High on a pallet truck, an obstacle camera of 0.65 kg looks forward and 42 degrees down; something has to hang it there and let a fitter set its tilt. The camera is 60 mm wide, with an M6 thread in each side on its pivot axis, which is this part's datum. Above and behind is a flat pad, its underside 62 mm higher. The pad has two M6 threads on the centre line, 47 and 79 mm behind the pivot. Between them, 63 mm behind and 12 mm either side, the heads of two M4 screws stand 4 mm out of it; they are 7 mm across. With the camera tilted, its upper rear corner comes 54 mm above the pivot. The truck drives over floor joints all day, and 150 are made a year.

A U-shaped bracket holds the camera from both sides, so the two side screws act as pivot and clamp in one: loosen them, tilt, tighten. It is bent from 3 mm S235 with a 3 mm inside radius, which needs only a laser and a press brake.

The legs stand 60 mm apart inside, to match the camera. They start under the pad and slant forward and down to the pivot, because the camera hangs ahead of its fixing. The web above stays between 30 and 96 mm behind the pivot, so nothing lies over the camera's raised rear corner. Below the web the legs narrow to 24.5 mm, widen again to 31 mm across the pivot, and end in rounded corners.

Two 6.6 mm holes in the web take the screws into the pad. Two 9 mm holes go round the M4 heads, so that the web lies flat on the pad. The piece is tumbled, since a fitter's hands work round its edges, and then powder-coated.

The model, in OpenSCAD:

```openscad
// Camera yoke. About the camera's pivot.

$fn = 96;

SIDES = [-1, 1];
CLEAR_6 = 6.6;  // ISO 273 clearance holes
CLEAR_8 = 9;
TUBE_W = 40;
ARCH_TOP = 1792;
BOOM_H = 20;
BOOM_Z = ARCH_TOP - TUBE_W / 2;
LIDAR_X = 478;
LIDAR_Z = BOOM_Z - BOOM_H / 2;
PAD_T = 8;
LIDAR_HOLES = [for (s = SIDES) [0, s * 12]];
YOKE_PITCH = 32;
CAMERA_AT = [541, 1692];
CAMERA_W = 60;
YOKE_T = 3;
eps = 0.01;

function unit(v) = v / norm(v);

// The points of corner p between a and b, rounded to radius r.
function corner(a, p, b, r) =
    let (
        u = unit(a - p),
        v = unit(b - p),
        h = acos(u * v) / 2,
        centre = p + unit(u + v) * r / sin(h),
        from = p + u * r / tan(h) - centre,
        start = atan2(from[1], from[0]),
        sweep = sign(v[0] * u[1] - v[1] * u[0]) * (180 - 2 * h),
        n = ceil($fn * abs(sweep) / 360)
    )
    [for (i = [0 : n]) centre + r * [cos(start + sweep * i / n), sin(start + sweep * i / n)]];

// A face through corners [x, y], rounded where a radius follows.
module outline(corners) {
    n = len(corners);
    xy = [for (c = corners) [c[0], c[1]]];
    polygon([
        for (i = [0 : n - 1])
            each len(corners[i]) > 2
                ? corner(xy[(i + n - 1) % n], xy[i], xy[(i + 1) % n], corners[i][2])
                : [xy[i]]
    ]);
}

// Round holes down through the top sheet.
module top_holes(d, centres) {
    for (c = centres)
        translate([c[0], c[1], YOKE_TOP - YOKE_T - eps])
            cylinder(d = d, h = YOKE_T + 2 * eps);
}

YOKE_TOP = LIDAR_Z - PAD_T - CAMERA_AT[1];
YOKE_SCREWS = [for (s = SIDES) LIDAR_X + s * YOKE_PITCH / 2 - CAMERA_AT[0]];

half = CAMERA_W / 2 + YOKE_T;
inner = half - YOKE_T;

// The section of the bent sheet.
module section() {
    outline([
        [-half, -20],
        [-half, YOKE_TOP, 2 * YOKE_T],
        [half, YOKE_TOP, 2 * YOKE_T],
        [half, -20],
        [inner, -20],
        [inner, YOKE_TOP - YOKE_T, YOKE_T],
        [-inner, YOKE_TOP - YOKE_T, YOKE_T],
        [-inner, -20]
    ]);
}

module side_profile() {
    difference() {
        outline([
            [-96, YOKE_TOP + 1],
            [-96, YOKE_TOP - 20, 4],
            [-62, YOKE_TOP - 20, 6],
            [-8, -19, 10],
            [19, 0, 10],
            [-30, YOKE_TOP - 20, 10],
            [-30, YOKE_TOP + 1]
        ]);
        circle(d = CLEAR_6);
    }
}

difference() {
    intersection() {
        translate([-100, 0, 0])
            rotate([90, 0, 90])
                linear_extrude(height = 120)
                    section();
        rotate([90, 0, 0])
            linear_extrude(height = 2 * (half + 1), center = true)
                side_profile();
    }
    top_holes(CLEAR_6, [for (x = YOKE_SCREWS) [x, 0]]);
    top_holes(CLEAR_8, [for (p = LIDAR_HOLES) [LIDAR_X - CAMERA_AT[0] + p[0], p[1]]]);  // round the heads of the pad's M4 screws
}
```
